Three fingers of a chuck must press alike on an uneven disc. This piece shares one central pull among their three rods by tilting.

Heights are from the chuck's front face, drawn back.
- Rods: parallel to the axis at radius 102 mm, 120° apart, necks 14 mm. Each hangs on a 25.8 mm hardened ball washer, flat side at −63, which pulls with 11.8 kN. In front of the neck is a 20 mm shoulder at −54.2, by which this piece pushes the rod forward to open the finger.
- Centre: bushings with a ball of R45 in front and a cup of R62.15 behind, both centred on the axis at −23; 45 mm journal between them.
- Tilt 0.8° in any direction.
- Six M12 bolts pass on a 127.2 mm circle, 45° either side of each rod.
- In front, a flat stop at −34.5 after 20 mm of travel, with up to 35.3 kN.
- Bending of this piece should not bend the rods.
- Greased; 120 a year.

Three arms on a hub reach the rods and leave the bolts their room. I turn both spherical seats on a disc of 42CrMo4, so they share one centre, and mill the arms out of it. It is then hardened and ground.

The hub is 96 mm across, about 9 mm clear of the bolt holes. Its 48 mm bore leaves 1.5 mm round the journal for tilting. The front is flat at −54.5, to lie on the stop.

Bending falls toward the rods, so the arms thin from 20 to 13.5 mm and narrow by 9° a side. They see about 190 to 210 MPa. The hub beside the bore is the weakest place, at about 280 MPa.

Each ball washer lies in a 26 mm counterbore with 0.2 mm of play. It rests on a land 3 mm wide across the arm, with the floor 0.5 mm lower on both sides. When the arm bends, the washer rocks there and the rod stays nearly straight.

The model, in FreeCAD:

```python
"""Equaliser."""

import FreeCAD as App
import Part
from FreeCAD import Vector
from math import cos, hypot, radians, sin, sqrt, tan

STATIONS = (0, 120, 240)
STATION_R = 102
STOP_Z = -87
BALL_Z = -23
FRONT_BALL_R = 45
REAR_BALL_R = 62
SPIDER_FRONT, SPIDER_BACK, ARM_BACK, ARM_TAPER = -54.5, -74.5, -68, (52, 84)
SPIDER_HUB_R, SPIDER_BORE_R, ARM_TIP_R, ARM_ANGLE, ARM_ROOT = 48, 24, 15, 9, 14
ARM_HOLE, ROD_SEAT_D, ROD_SEAT_Z = 16, 26, -63
LAND_W = 3
LAND_H = 0.5
LAND_CORNER = 1.5
ORIGIN, AXIS = Vector(0, 0, 0), Vector(0, 0, 1)


def at_stations(points):
    """The points, given for the first station, at all three."""
    return [(x * cos(radians(a)) - y * sin(radians(a)), x * sin(radians(a)) + y * cos(radians(a))) for a in STATIONS for x, y in points]


RODS = at_stations([(0, STATION_R)])


def spider():
    """The equaliser's outline, as a prism from the stop's plane up to z = 0."""
    a = radians(ARM_ANGLE)
    x, y = ARM_TIP_R * cos(a), STATION_R + ARM_TIP_R * sin(a)
    root = x + y * tan(a)
    right, left = Vector(x, y, STOP_Z), Vector(-x, y, STOP_Z)
    sides = Part.makePolygon([left, Vector(-root, 0, STOP_Z), Vector(root, 0, STOP_Z), right])
    tip = Part.Arc(right, Vector(0, STATION_R + ARM_TIP_R, STOP_Z), left).toShape()
    arm = Part.Face(Part.Wire(sides.Edges + [tip])).extrude(Vector(0, 0, -STOP_Z))

    hub = Part.makeCylinder(SPIDER_HUB_R, -STOP_Z, Vector(0, 0, STOP_Z))
    body = hub.multiFuse([arm.rotated(ORIGIN, AXIS, angle) for angle in STATIONS]).removeSplitter()
    # upright edges where the arms meet the hub
    roots = [e for e in body.Edges if len(e.Vertexes) == 2 and abs(e.BoundBox.ZLength + STOP_Z) < 0.01
             and abs(hypot(e.CenterOfMass.x, e.CenterOfMass.y) - SPIDER_HUB_R) < 0.01]
    return body.makeFillet(ARM_ROOT, roots)


def ball_point(ball_r, r):
    """The point at radius r on the lower half of a ball's section."""
    return Vector(r, 0, BALL_Z - sqrt(ball_r ** 2 - r ** 2))


def ball_arc(ball_r, r1, r2):
    """The arc of a ball's section from radius r1 to r2."""
    return Part.Arc(ball_point(ball_r, r1), ball_point(ball_r, (r1 + r2) / 2), ball_point(ball_r, r2)).toShape()


def equaliser_blank():
    """Half section: a spherical shell at the hub, and arms that thin toward their tips."""
    out = STATION_R + ARM_TIP_R + 1
    rear_r = sqrt(REAR_BALL_R ** 2 - (SPIDER_BACK - BALL_Z) ** 2)
    front_r = sqrt(FRONT_BALL_R ** 2 - (SPIDER_FRONT - BALL_Z) ** 2)
    arms = Part.makePolygon([
        ball_point(REAR_BALL_R, rear_r),
        Vector(ARM_TAPER[0], 0, SPIDER_BACK),
        Vector(ARM_TAPER[1], 0, ARM_BACK),
        Vector(out, 0, ARM_BACK),
        Vector(out, 0, SPIDER_FRONT),
        ball_point(FRONT_BALL_R, front_r),
    ])
    front = ball_arc(FRONT_BALL_R, front_r, SPIDER_BORE_R)
    bore = Part.LineSegment(ball_point(FRONT_BALL_R, SPIDER_BORE_R), ball_point(REAR_BALL_R, SPIDER_BORE_R)).toShape()
    rear = ball_arc(REAR_BALL_R, SPIDER_BORE_R, rear_r)
    return Part.Face(Part.Wire(arms.Edges + [front, bore, rear]))


def land_relief():
    """The floor of the first arm's seat, on both sides of its land."""
    x, y = RODS[0]
    floor = Part.makeCylinder(ROD_SEAT_D / 2, LAND_H, Vector(x, y, ROD_SEAT_Z))
    land = Part.makeBox(2 * ROD_SEAT_D, LAND_W, LAND_H, Vector(x - ROD_SEAT_D, y - LAND_W / 2, ROD_SEAT_Z))
    relief = floor.cut(land)
    corners = [e for e in relief.Edges if len(e.Vertexes) == 2
               and e.BoundBox.XLength < 0.01 and e.BoundBox.YLength < 0.01
               and abs(e.CenterOfMass.y - STATION_R) < LAND_W]
    return relief.makeFillet(LAND_CORNER, corners)


plate = equaliser_blank().revolve(ORIGIN, AXIS, 360)
plate = plate.common(spider()).removeSplitter()

for x, y in RODS:
    hole = Part.makeCylinder(ARM_HOLE / 2, -STOP_Z, Vector(x, y, STOP_Z))
    seat = Part.makeCylinder(ROD_SEAT_D / 2, ROD_SEAT_Z - ARM_BACK, Vector(x, y, ARM_BACK))
    plate = plate.cut(hole.fuse(seat))

relief = land_relief()
for angle in STATIONS:
    plate = plate.cut(relief.rotated(ORIGIN, AXIS, angle)).removeSplitter()

result = plate
Part.show(result)
```
